The fixed iron core of a small two-pole, 60 Hz induction motor in a hot-water pump carries two windings set 90 degrees apart, with about 1,200 conductors of 0.5 mm wire in one and 1,080 of 0.475 mm in the other, all kept off the iron by 0.25 mm film. It sits in a 92 mm aluminium bore, where a 3 mm pin stands 1.8 mm into the bore and must hold it against 0.4 N m; condensate gutters run along the bore at the other three quarter turns, and a steel can of 46 mm outside diameter passes through the core's middle. The housing reaches about 113 °C, and 100,000 cores are needed a year.

The field reverses 120 times a second, so the core is a stack of 0.5 mm M400-50A sheets, stamped and interlocked in the die.

Sixteen slots give each winding eight. A slot measures about 82 mm²; 150 wires of 0.5 mm take 29 mm² of it, or 36%, which leaves room for film and for drawing the coils in. The teeth keep a parallel 4.4 mm, so no part of their length chokes the flux. Behind the slots 9.4 mm of iron closes the path, or 7.4 mm at a notch. The 2.4 mm mouths let the wires through.

The 46.2 mm bore clears the can by 0.1 mm a side, to keep the magnetic gap short. The outside is ground to 92.1 mm for a shrink fit. Hot aluminium eases nearly all of that grip, so a notch 3.1 mm wide and 2 mm deep runs on the pin. Three more notches lie over the gutters and let condensate pass.

The model, in build123d:

```python
"""Stator core."""

from math import cos, radians, sin, tan
from build123d import *

PIN_D = 3
PIN_DEPTH = 1.8
STATOR_D = 92
STATOR_GRIP = 0.1
STATOR_BORE = 46.2
STACK_L = 40
SLOTS, TOOTH_W, SLOT_MOUTH, SLOT_ROOT, SLOT_CENTRE = 16, 4.4, 2.4, 24.5, 32.5


def slot_width(radius, inset):
    """Half the width between two parallel-sided teeth."""
    return radius * tan(radians(180 / SLOTS)) - (TOOTH_W / 2 + inset) / cos(radians(180 / SLOTS))


def slot(inset, root=SLOT_ROOT):
    """A pear-shaped stator slot, along x."""
    angle = radians(180 / SLOTS)
    radius, width = SLOT_CENTRE * sin(angle) - TOOTH_W / 2 - inset, slot_width(root, inset)
    x, y = SLOT_CENTRE - radius * sin(angle), radius * cos(angle)
    with BuildSketch() as sketch:
        with BuildLine():
            Polyline((x, y), (root, width), (root, -width), (x, -y))
            ThreePointArc((x, -y), (SLOT_CENTRE + radius, 0), (x, y))
        make_face()
    return sketch.sketch


outside = STATOR_D + STATOR_GRIP

with BuildPart() as core:
    with BuildSketch():
        Circle(outside / 2)
        Circle(STATOR_BORE / 2, mode=Mode.SUBTRACT)
        with PolarLocations(0, SLOTS):
            add(slot(0), mode=Mode.SUBTRACT)
        with PolarLocations(STATOR_BORE / 2, SLOTS):
            Rectangle(4, SLOT_MOUTH, mode=Mode.SUBTRACT)
        with PolarLocations(STATOR_D / 2, 4):  # one notch takes the pin, the others lie over the gutters
            Rectangle(2 * PIN_DEPTH + 0.4, PIN_D + 0.1, mode=Mode.SUBTRACT)
    extrude(amount=STACK_L)

result = core.part
```
